- **Job:** the sliding valve in the socket of a coolant connector. It closes the ring between a fixed stem and the socket's bore, flush with the stem's face.
- **Datum:** its flat front face, shut; distances run rearwards.
- **Outside:** bore 14.37 mm. An O-ring (cord 1.5, groove floor 16.9 mm) lies from 1.5 to 3.5 mm. A 45° stop cone starts at 4.3 mm and opens into a 16.3 mm chamber.
- **Inside:** stem head 9.2 mm, 3.8 mm long, with a 1.5 mm cord on a 6.75 mm groove floor centred at 2 mm. Behind it the stem narrows to 4 mm.
- **Front:** a 14.3 mm nose with a 9.3 mm bore pushes it back 13.2 mm, plus 0.5 mm overrun. Both O-rings cross the joint between the two.
- **Spring:** 14 mm outside, 11.7 mm inside, 27.1 mm long when shut, its rear end at 32.6 mm; 21.5 to 34 N.
- **Pressure:** 16 bar from behind, about 150 N forwards; three times that at burst.
- **Flow when open:** at least 38 mm² round the stem, water or glycol.
- **Quantity:** 100,000 a year.

Two O-rings must cross from nose to sleeve without being cut, so the sleeve copies the nose: 14.3 mm outside, 9.3 mm inside. Both edges have 15° lead-ins, 1 mm long, blended at R3. The stem's ring, stretched to about 1.47 mm, has 1.275 mm of room and is squeezed 13%.

It is turned from 316, which stands the coolant. Face, seal diameters and skirt are cut in one chucking to keep them concentric; the spring pocket follows from the rear.

A 45° shoulder meets the body's cone and takes the 150 N, so the rings only seal. Behind it a 16.1 mm skirt guides the sleeve over 8 mm, with 0.2 mm of play for the coolant ahead of it to escape.

The spring sits inside the skirt, in a 14.5 mm pocket starting at 5.5 mm, which leaves a 0.8 mm wall. Ahead of the pocket the bore opens at 30° a side. Round the 4 mm stem, 55 mm² stays open.

The model, in CadQuery:

```python
"""Sleeve."""

import math
import cadquery as cq

BREAK = 0.2  # edge break
NOSE_D = 14.3
SOCKET_BORE = 14.37
LEAD_L, LEAD_ANGLE = 1, 15  # lead-ins of nose and sleeve, inside and out, where the rings cross from one to the other
CONE_ANGLE, BLEND_R = 30, 3  # cone of the bore, behind its seal diameter; this and the lead-ins blend into their seal diameters, so a ring meets under 20 degrees
TIP_R = 0.5
VALVE_BORE = 9.3
HEAD_L = 3.8
VALVE_AT = 8.5  # from the socket's mouth to the flat face of the shut valve
SLEEVE_STOP_AT, CHAMBER_D = 12.8, 16.3  # from the socket's mouth to the start of its stop cone; the chamber behind that
SLEEVE_L, SLEEVE_SEAT_AT, SLEEVE_SKIRT_BORE = 13.5, 5.5, 14.5
SLEEVE_PLAY = 0.2  # lets the coolant ahead of the skirt pass as the sleeve shuts


def run(d0, d1, angle):
    """Length of a cone between two diameters."""
    return abs(d1 - d0) / 2 / math.tan(math.radians(angle))


def rise(length, angle):
    """Change of diameter along a cone."""
    return 2 * length * math.tan(math.radians(angle))


def skirt(hole, bore, seat_at, end):
    """Outline of the pocket in which a spring sits: seat, wall, lead-in."""
    return [(hole, seat_at), (bore, seat_at), (bore, end - BREAK), (bore + 2 * BREAK, end)]


TIP_LINE = [(NOSE_D - rise(LEAD_L, LEAD_ANGLE), 0, TIP_R), (NOSE_D, LEAD_L, BLEND_R)]
VALVE_MOUTH_LINE = [(VALVE_BORE + rise(LEAD_L, LEAD_ANGLE), 0), (VALVE_BORE, LEAD_L, BLEND_R)]
SLEEVE_D = CHAMBER_D - SLEEVE_PLAY
SLEEVE_CONE_AT = SLEEVE_STOP_AT - VALVE_AT - run(NOSE_D, SOCKET_BORE, 45)
SLEEVE_LINE = [*TIP_LINE, (NOSE_D, SLEEVE_CONE_AT), (SLEEVE_D, SLEEVE_CONE_AT + run(NOSE_D, SLEEVE_D, 45)),
               (SLEEVE_D, SLEEVE_L - BREAK), (SLEEVE_D - 2 * BREAK, SLEEVE_L)]
SLEEVE_BORE_LINE = [(VALVE_BORE, HEAD_L, BLEND_R),
                    *skirt(VALVE_BORE + rise(SLEEVE_SEAT_AT - HEAD_L, CONE_ANGLE), SLEEVE_SKIRT_BORE, SLEEVE_SEAT_AT, SLEEVE_L)]


def section(outline):
    """Half section between an outline and the axis, ready to revolve."""
    start = (0, outline[0][1])
    half = cq.Sketch().polygon([start, *[(d / 2, z) for d, z, *_ in outline], (0, outline[-1][1]), start])
    for d, z, radius in [corner for corner in outline if len(corner) == 3]:
        half = half.reset().vertices(cq.selectors.NearestToPointSelector((d / 2, z, 0))).fillet(radius)
    return half.reset()


def turned(outline):
    """Solid of revolution about the z axis."""
    return cq.Workplane("XZ").placeSketch(section(outline)).revolve(360, (0, 0, 0), (0, 1, 0))


result = turned(SLEEVE_LINE).cut(turned(VALVE_MOUTH_LINE + SLEEVE_BORE_LINE))
```
